- Job: turns on a palletizing arm's base and carries both shoulder cheeks and the swivel motor.
- Datum: swivel axis, x forward; z 0 on the swivel reducer's flange.
- Reducer: 410 mm body up to z 43, sixteen M12 screws on a 445 mm circle.
- Gear: 384 mm across, z 58 to 84. Pinion axis 240 mm out at 242°, with a 110 × 22 mm bearing from z 98.
- Motor: 190 mm square, 114.3 mm spigot, face at z 223.
- Cheek feet: each on a 4 mm shim, 364 × 158 mm, centred at x 212, y ±157, with its underside at z 165; up to 11 kN m each.
- Stop plates: z 223, at x 116 and 358; each buffer pushes with 70 to 110 kN, and two in front can be struck at once, with 140 kN together.
- Stop peg: 50 mm shank at x 305, pushed sideways at z −63 with 26 kN by the drive, and with 72 kN in a crash, which bends the peg below its shank.
- An 80 mm cable tube passes up the middle. The gears run in grease.
- Cable entry: 130 mm flange round the tube at z 165, four M5 screws on a 114 mm circle.
- Lifting eye: M20 at x −130, y 110, z 190, one of three that lift the robot, about 1000 kg.
- Gauge pin for the swivel's zero: 10 mm, 264 mm out at 216.5°.
- 300 a year.

One casting has to join a round reducer, an offset motor and two long feet, so it is sand-cast in ductile iron. The pattern parts at the ring, 510 mm across, where the round body is widest. One core makes the gear room, 396 mm across, which leaves 6 mm round the gear. A split core makes the waist between ring and deck.

The feet reach to x 394, but the neck under them ends at 212. Two keels, 24 mm thick, therefore run below the 29 mm deck and sweep down on to the ring's side.

The motor stands on a stalk round the pinion's shaft, with the bearing's seat inside. Two posts lift the stop plates to the height of the motor's seat, so one level serves both. The peg has a socket 80 mm long, which grips 70 mm of its shank, 141 mm above the push. The drive's 26 kN presses the socket's mouth with 26,000 / (50 × 70) × (4 + 6 × 141 / 70) = 120 MPa, which the iron holds. A crash's 72 kN makes that 330 MPa, above the 250 to 320 at which common ductile irons yield, so it can bruise the mouth: the bore is gauged before a new peg goes in. The reducer's seat is milled first, and deck and motor seat from it.

CAD program (CadQuery, mm):

```python
"""Turret."""

import math
import cadquery as cq


def polar(length, angle, origin=(0, 0)):
    return (origin[0] + length * math.cos(math.radians(angle)), origin[1] + length * math.sin(math.radians(angle)))


def bolt_circle(diameter, count, first=0):
    return [polar(diameter / 2, first + 360 * k / count) for k in range(count)]


def grid(along, across, origin=(0, 0)):
    return [(origin[0] + i * along / 2, origin[1] + j * across / 2) for i, j in ((-1, -1), (1, -1), (1, 1), (-1, 1))]


SHOULDER = (260, 750)
DRAFT = 1.2
LEAD_IN = 1
BLEND = 2.5  # the least fillet in a casting's inside corners
DOWEL_GRIP = 0.02  # comes off the hole that keeps a dowel; a diamond pin's p6 shank is so much larger than its H7 hole
COLLAR_RECESS = (4, 2.1)
CLAMP_HOLE = 6.8  # castings are screwed to the machine table through these
PITCH = {3: 0.5, 4: 0.7, 5: 0.8, 6: 1, 8: 1.25, 10: 1.5, 12: 1.75, 16: 2, 20: 2.5, 24: 3}
TAP_DRILL = {3: 2.5, 4: 3.3, 5: 4.2, 6: 5, 8: 6.8, 10: 8.5, 12: 10.2, 16: 14, 20: 17.5, 24: 21}
CLEARANCE = {3: 3.4, 4: 4.5, 5: 5.5, 6: 6.6, 8: 9, 10: 11, 12: 13.5, 16: 17.5, 20: 22}
COUNTERBORE = {6: 11, 8: 15, 10: 18, 12: 20, 16: 26}
CASE_THREAD = 22
MOTOR_THREAD = 18
FOOT_THREAD = 22
EYE_THREAD = 34
ZERO_PIN = 10
MOTOR_SPIGOT, MOTOR_CIRCLE = 114.3, 200
DOWEL = (12, 30)
REDUCER_BODY, CASE_CIRCLE, CASE_COUNT = 410, 445, 16
CASE_HOLES = bolt_circle(CASE_CIRCLE, CASE_COUNT, 180 / CASE_COUNT)

TUBE_D = 80
PEG_X = 305
RING_R, RING_TOP, NECK_R, NECK_Z = 255, 73, 212, 102
RING_PILOT, GEAR_ROOM_R, GEAR_ROOM_Z, ROOF_R, ROOF_Z = 44, 198, 90, 194, 142
DECK_FRONT, DECK_HALF, DECK_UNDER, DECK_TOP, DECK_SEAT = 404, 250, 133, 162, 165
KEEL_Y, KEEL_T, KEEL_FRONT, KEEL_UNDER = 135, 24, 380, 84
KEEL_HEEL = [(140, 30, 0), (195, 30, 0), (250, KEEL_UNDER, 40)]  # each keel sweeps down on to the ring's side
PEG_BOSS = 84
PEG_SEAT = 68
PEG_SOCKET = 80
PEG_SHANK = 50
PEG_SCREW_SEAT = DECK_TOP - 2
GEAR_MODULE = 3
PINION_TEETH = 34
GEAR_TEETH = 126
MOTOR_RADIUS, MOTOR_ANGLE = GEAR_MODULE * (PINION_TEETH + GEAR_TEETH) / 2, 242
MOTOR_AT = polar(MOTOR_RADIUS, MOTOR_ANGLE)
LOBE_R, LOBE_FROM, LOBE_TO, STALK_R, STALK_BORE = 105, 24, 83, 85, 124
MOTOR_PAD, MOTOR_PAD_CORNER, MOTOR_PAD_UNDER, MOTOR_SEAT = 196, 14, 173, 223
SWIVEL_MOTOR_HOLES = [polar(MOTOR_CIRCLE / 2, MOTOR_ANGLE + 45 + 90 * k, MOTOR_AT) for k in range(4)]
TUBE_SEAL = (TUBE_D, 100, 10)
PINION_BEARING = (60, 110, 22)
PINION_BOSS = (144, 94, 124)
TURRET_ZERO = polar(264, MOTOR_ANGLE - 25.5)
ROOF_PLUGS = [(-60, 130), (-150, -20), (-125, 70)]  # three clamping holes lead into the gear room, and are tapped to fill and vent it
TURRET_CLAMPS = [(265, -45), (265, 45), *ROOF_PLUGS]
ENTRY_FLANGE = (130, 8)
ENTRY_HOLES = bolt_circle(114, 4, 45)
ENTRY_THREAD = 10
STOP_POSTS = [(358, 0), (116, 0)]  # front and rear
STOP_SCREWS = [(338, -42), (338, 42), (136, -42), (136, 42)]
STOP_POST, STOP_POST_CORNER, STOP_THREAD = (80, 128), 14, 28
CHEEK_OUT = 240
FOOT_FLANGE_IN = 75
REAR_EYE, REAR_EYE_BOSS, REAR_EYE_SEAT = (-130, 110), 56, 190
FOOT_SCREWS = [(x, 102) for x in (-190, -120, 10, 100)]  # x and z, from above
DECK_SCREWS = [(x, 214) for x in (-80, 100)]  # from below
FOOT_DOWELS = [(-155, 102), (55, 102)]  # a round dowel and a diamond pin


def flank_normal(first, second):
    (x0, y0, r0), (x1, y1, r1) = first, second
    return math.degrees(math.atan2(y1 - y0, x1 - x0) - math.acos((r0 - r1) / math.hypot(x1 - x0, y1 - y0)))


def belt(circles):
    """The outline of a belt laid anticlockwise round circles (x, y, r)."""
    spans = []
    for pair in zip(circles, circles[1:] + circles[:1]):
        spans.append([polar(r, flank_normal(*pair), (x, y)) for x, y, r in pair])
    outline = cq.Workplane("XY").moveTo(*spans[0][0])
    for (_, end), (after, _) in zip(spans, spans[1:] + spans[:1]):
        outline = outline.lineTo(*end).tangentArcPoint(after, relative=False)
    return outline.close()


def cornered(corners):
    """A polygon of corners (x, y, fillet radius)."""
    points = [c[:2] for c in corners]
    outline = cq.Sketch().polygon(points + points[:1])
    for x, y, radius in corners:
        if radius:
            outline = outline.vertices(cq.NearestToPointSelector((x, y, 0))).fillet(radius).reset()
    return outline


def rounded(size, radius, at=(0, 0)):
    return belt([(x, y, radius) for x, y in grid(size[0] - 2 * radius, size[1] - 2 * radius, at)])


def disc(radius, at=(0, 0)):
    return cq.Workplane("XY").moveTo(*at).circle(radius)


def tapered(outline, start, end, draft=DRAFT):
    """The outline at z = start, narrowing by the draft on its way to z = end."""
    prism = outline.extrude(abs(end - start), taper=draft)
    return (prism if end > start else prism.mirror("XY")).translate((0, 0, start))


def blend(casting, radius=BLEND):
    """Fillets the inside corners of the casting, where two faces meet at more than 20 degrees."""
    solid = casting.solids().val()

    def inside_corner(edge):
        faces = edge.ancestors(solid, "Face").Faces()
        if len(faces) != 2:
            return False
        middle = edge.positionAt(0.5)
        a, b = [face.normalAt(middle) for face in faces]
        return math.degrees(a.getAngle(b)) > 20 and solid.isInside(middle + (a - b) * 0.2)

    return casting.edges().filter(inside_corner).fillet(radius)


def turned(corners):
    """A solid of revolution about z, from corners (r, z) or (r, z, fillet radius)."""
    profile = cornered([(*c, 0)[:3] for c in corners])
    return cq.Workplane("XZ").placeSketch(profile).revolve(360, (0, 0, 0), (0, 1, 0))


def drill_depth(size, depth):
    return depth + math.ceil(3 * PITCH[size])


def at_height(points, z, up=True):
    """Places on a face at z that looks up, or down."""
    side = 1 if up else -1
    return cq.Workplane(cq.Plane((0, 0, z), (1, 0, 0), (0, 0, side))).pushPoints([(x, side * y) for x, y in points])


def drilled(places, diameter, depth):
    """Flat-bottomed holes."""
    return places.circle(diameter / 2).extrude(-depth, combine=False)


def through(points, diameter):
    return drilled(at_height(points, 500), diameter, 1000)


def spot_faced(places, diameter, above):
    return places.circle(diameter / 2).extrude(above, combine=False)


def tapped(places, size, depth):
    """Blind tapped holes: the thread at its major diameter, and the tap drill's hole under it."""
    return drilled(places, size, depth).union(drilled(places, TAP_DRILL[size], drill_depth(size, depth)))


def diamond_holes(places, diameter, depth):
    """H7 holes for diamond pins, with the recesses for their collars."""
    return drilled(places, diameter, depth).union(drilled(places, diameter + COLLAR_RECESS[0], COLLAR_RECESS[1]))


def bored(place, steps, up=True):
    """A stepped bore (diameter, depth) into a face that looks up, or down, with a lead-in at its mouth."""
    line, start = [(0, 0), (steps[0][0] / 2 + LEAD_IN, 0)], LEAD_IN
    for d, depth in steps:
        line += [(d / 2, -start), (d / 2, -depth)]
        start = depth
    bore = turned(line + [(0, -start)])
    return (bore if up else bore.rotate((0, 0, 0), (1, 0, 0), 180)).translate(place)


def on_deck(points):
    """Where points (x, z) of both cheeks' feet lie on the deck."""
    return [(SHOULDER[0] + x, side * z) for side in (-1, 1) for x, z in points]


DECK_STRIP = (DECK_FRONT - 30, CHEEK_OUT - FOOT_FLANGE_IN + 6)
DECK_STRIPS = [(DECK_FRONT / 2 + 9, side * (CHEEK_OUT + FOOT_FLANGE_IN) / 2) for side in (-1, 1)]
DECK_SCREW_SEAT, TUBE_BOSS = DECK_UNDER + 4, ENTRY_FLANGE[0]
TURRET_PARTING, RING_LEAN = 50, 0.8


def turret_room():
    """The gear room and the pinion's shaft."""
    pilot, spigot, seat, (boss, low, high) = REDUCER_BODY / 2, MOTOR_SPIGOT / 2, PINION_BEARING[1] / 2, PINION_BOSS
    room = turned([(0, -10), (pilot, -10), (pilot, RING_PILOT), (GEAR_ROOM_R, RING_PILOT), (GEAR_ROOM_R, GEAR_ROOM_Z, 10),
                   (ROOF_R, NECK_Z, 10), (ROOF_R, ROOF_Z, 15), (0, ROOF_Z)])
    for at in on_deck(FOOT_SCREWS[:2]):
        room = room.cut(tapered(disc(22, at), ROOF_Z + 1, ROOF_Z - 16, 15))
    room = room.cut(tapered(disc(boss / 2, MOTOR_AT), ROOF_Z + 1, low, 2))
    shaft = turned([(0, RING_PILOT + 4), (STALK_BORE / 2, RING_PILOT + 4, 3), (STALK_BORE / 2, low - 3), (seat, low + 2),
                    (seat, high), (STALK_BORE / 2, high + 14), (STALK_BORE / 2, MOTOR_SEAT - 19),
                    (spigot, MOTOR_SEAT - 14), (spigot, MOTOR_SEAT + 10), (0, MOTOR_SEAT + 10)])
    return room.union(shaft.translate((*MOTOR_AT, 0)))


def motor_lobe():
    """The motor's side of the casting, laid along x; its lobe is widest at the parting."""
    outline = [(MOTOR_RADIUS, 0, LOBE_R), (120, 0, 178)]
    lobe = (
        tapered(belt(outline), TURRET_PARTING, LOBE_TO)
        .union(tapered(belt(outline), TURRET_PARTING, LOBE_FROM))
        .faces("<Z or >Z").edges().fillet(10)
    )
    stalk = belt([(MOTOR_RADIUS, 0, STALK_R), (150, 0, STALK_R - 15)])
    lobe = blend(lobe.union(tapered(stalk, LOBE_TO - 2, MOTOR_PAD_UNDER + 2)), 6)
    pad = rounded((MOTOR_PAD, MOTOR_PAD), MOTOR_PAD_CORNER, (MOTOR_RADIUS, 0))
    seat = tapered(pad, MOTOR_PAD_UNDER, MOTOR_SEAT).faces("<Z").edges().fillet(5)
    return lobe.union(seat)


def turret_body():
    body = turned([(0, 0), (RING_R - 14, 0), (RING_R - RING_LEAN, 14 - RING_LEAN, 10), (RING_R, TURRET_PARTING),
                   (RING_R - RING_LEAN, RING_TOP, 10), (NECK_R, NECK_Z, 20), (NECK_R - 1.5, DECK_TOP - 2, 28), (0, DECK_TOP - 2)])
    deck = tapered(rounded((DECK_FRONT, 2 * DECK_HALF), 12, (DECK_FRONT / 2, 0)), DECK_UNDER, DECK_TOP)
    body = body.union(deck.faces("<Z or >Z").edges().fillet(3))
    for at in DECK_STRIPS:
        body = body.union(tapered(rounded(DECK_STRIP, 6, at), DECK_TOP - 2, DECK_SEAT, 3))
    keel = cornered([*KEEL_HEEL, (KEEL_FRONT - 15, KEEL_UNDER, 25), (KEEL_FRONT + 12, DECK_UNDER + 4, 0), (140, DECK_UNDER + 4, 0)])
    for side in (-1, 1):
        body = body.union(cq.Workplane("XZ", origin=(0, side * KEEL_Y + KEEL_T / 2, 0)).placeSketch(keel).extrude(KEEL_T))
    body = body.union(tapered(disc(PEG_BOSS / 2 + 4, (PEG_X, 0)), DECK_UNDER + 2, PEG_SEAT, 3))
    body = body.union(tapered(disc(TUBE_BOSS / 2 + 1), ROOF_Z, DECK_SEAT, 2))
    for post in STOP_POSTS:
        body = body.union(tapered(rounded(STOP_POST, STOP_POST_CORNER, post), DECK_TOP - 2, MOTOR_SEAT))
    body = blend(body)
    body = body.union(tapered(disc(REAR_EYE_BOSS / 2, REAR_EYE), DECK_UNDER, REAR_EYE_SEAT, 2))
    return body.union(motor_lobe().rotate((0, 0, 0), (0, 0, 1), MOTOR_ANGLE))


result = (
    turret_body()
    .cut(turret_room())
    .cut(bored((0, 0, 0), [(REDUCER_BODY, LEAD_IN + 1)], up=False))
    .cut(tapped(at_height(CASE_HOLES, 0, up=False), 12, CASE_THREAD))
    .cut(bored((*MOTOR_AT, MOTOR_SEAT), [(MOTOR_SPIGOT, LEAD_IN + 1)]))
    .cut(tapped(at_height(SWIVEL_MOTOR_HOLES, MOTOR_SEAT), 12, MOTOR_THREAD))
    .cut(bored((0, 0, DECK_SEAT), [(TUBE_SEAL[1], TUBE_SEAL[2] + 1), (TUBE_D + 6, 40)]))
    .cut(tapped(at_height(on_deck(FOOT_SCREWS[:2]), DECK_SEAT), 16, FOOT_THREAD))
    .cut(drilled(at_height(on_deck(FOOT_SCREWS[2:]), DECK_SEAT), 16, DECK_SEAT - DECK_UNDER))
    .cut(drilled(at_height(on_deck(FOOT_DOWELS[:1]), DECK_SEAT), DOWEL[0] - DOWEL_GRIP, DOWEL[1] / 2 + 2))
    .cut(diamond_holes(at_height(on_deck(FOOT_DOWELS[1:]), DECK_SEAT), DOWEL[0], DOWEL[1] / 2 + 2))
    .cut(through(on_deck(DECK_SCREWS), CLEARANCE[16]))
    .cut(spot_faced(at_height(on_deck(DECK_SCREWS), DECK_SCREW_SEAT, up=False), COUNTERBORE[16], 6))
    .cut(bored((PEG_X, 0, PEG_SEAT), [(PEG_SHANK, PEG_SOCKET)], up=False))
    .cut(through([(PEG_X, 0)], CLEARANCE[12]))
    .cut(spot_faced(at_height([(PEG_X, 0)], PEG_SCREW_SEAT), COUNTERBORE[12], 6))
    .cut(tapped(at_height(STOP_SCREWS, MOTOR_SEAT), 16, STOP_THREAD))
    .cut(through([TURRET_ZERO], ZERO_PIN))
    .cut(tapped(at_height([REAR_EYE], REAR_EYE_SEAT), 20, EYE_THREAD))
    .cut(tapped(at_height(ENTRY_HOLES, DECK_SEAT), 5, ENTRY_THREAD))
    .cut(through(ROOF_PLUGS, 10))
    .cut(through(TURRET_CLAMPS, CLAMP_HOLE))
)
```
